Metal dust settles on the rails of our overhead robot track, and the carriage's rollers would press it in. We want a wiper ahead of the rollers at each corner of the carriage.

Datums are the rail's outer face and its mid-height.
- The rail is 44 mm high and 25 mm thick. Rollers use its outer face, and its top and bottom to 17.5 mm inboard.
- A ledge under the rail begins 21.8 mm inboard.
- The wiper sits flat on a steel plate with two M4 threads, 8 mm inboard and 29 mm above and below mid-height. A thin steel plate clamps it from outside.
- Outboard there is 25 mm of room, up to a screw head on the same steel plate at mid-height.

Speed is up to 1.5 m/s, both ways. 600 a year.

Felt holds some oil, gives way at rail joints and does not scratch a ground face. A 4 mm sheet, die-cut, makes the part in one stroke with both screw holes.

It is a C that wraps three sides of the rail. The opening is 43 mm high for a 44 mm rail, and its back stands 0.5 mm inside the outer face. So the felt is squeezed by 0.5 mm on each running face.

The arms reach 20 mm inboard. That covers the 17.5 mm that the rollers use and stays 1.8 mm clear of the ledge.

The rim is 14.5 mm wide all round, enough to take the 4.5 mm screw holes in its middle.

The part in FreeCAD (millimetres):

```python
"""Rail wiper. y = 0 lies 49 mm outboard of the rail's outer face, and y grows inboard; z = 0 lies 113 mm below the rail's mid-height."""

import FreeCAD as App
import Part
from FreeCAD import Vector

HANG_Z = 991.3  # height of the carriage's underside
THIN = 1.9
BEAM_W = 254
PAD_T = 17.1
RAIL_T = 25
RAIL_H = 44
RAIL_Z = HANG_Z + 138
RAIL_Y = BEAM_W / 2 + PAD_T + THIN
CARRIAGE_W = 440
CARRIAGE_T = 25
RAIL_FACE, RAIL_MID = CARRIAGE_W / 2 - RAIL_Y - RAIL_T, RAIL_Z - HANG_Z - CARRIAGE_T  # the rail's outer face from the carriage's edge, and its mid-height above the carriage's plate
CATCH_W = 69
WIPER_RIM = 14
WIPER_T = 4
WIPER_SQUEEZE = 0.5
CLEARANCE = {3: 3.4, 4: 4.5, 5: 5.5, 6: 6.6, 8: 9, 10: 11, 16: 18}


def prism(points, x0, x1):
    """Extrudes corners (y, z) or (y, z, radius) from x0 to x1."""
    corners = [Vector(x0, p[0], p[1]) for p in points]
    solid = Part.Face(Part.makePolygon(corners + corners[:1])).extrude(Vector(x1 - x0, 0, 0))
    for p in points:
        if len(p) > 2:
            middle = Vector((x0 + x1) / 2, p[0], p[1])
            solid = solid.makeFillet(p[2], [e for e in solid.Edges if e.CenterOfMass.distanceToPoint(middle) < 0.01])
    return solid


WIPER_SPOTS = [(RAIL_FACE + 8, RAIL_MID + side * (RAIL_H + WIPER_RIM) / 2) for side in (-1, 1)]


def wiper_outline(gap):
    low, high = RAIL_MID - RAIL_H / 2, RAIL_MID + RAIL_H / 2
    return [(RAIL_FACE - WIPER_RIM, low - WIPER_RIM, 5), (CATCH_W, low - WIPER_RIM, 2), (CATCH_W, low - gap), (RAIL_FACE - gap, low - gap), (RAIL_FACE - gap, high + gap),
            (CATCH_W, high + gap), (CATCH_W, high + WIPER_RIM, 2), (RAIL_FACE - WIPER_RIM, high + WIPER_RIM, 5)]


wiper = prism(wiper_outline(-WIPER_SQUEEZE), 0, WIPER_T)
for y, z in WIPER_SPOTS:
    wiper = wiper.cut(Part.makeCylinder(CLEARANCE[4] / 2, WIPER_T, Vector(0, y, z), Vector(1, 0, 0)))

result = wiper
Part.show(result)
```
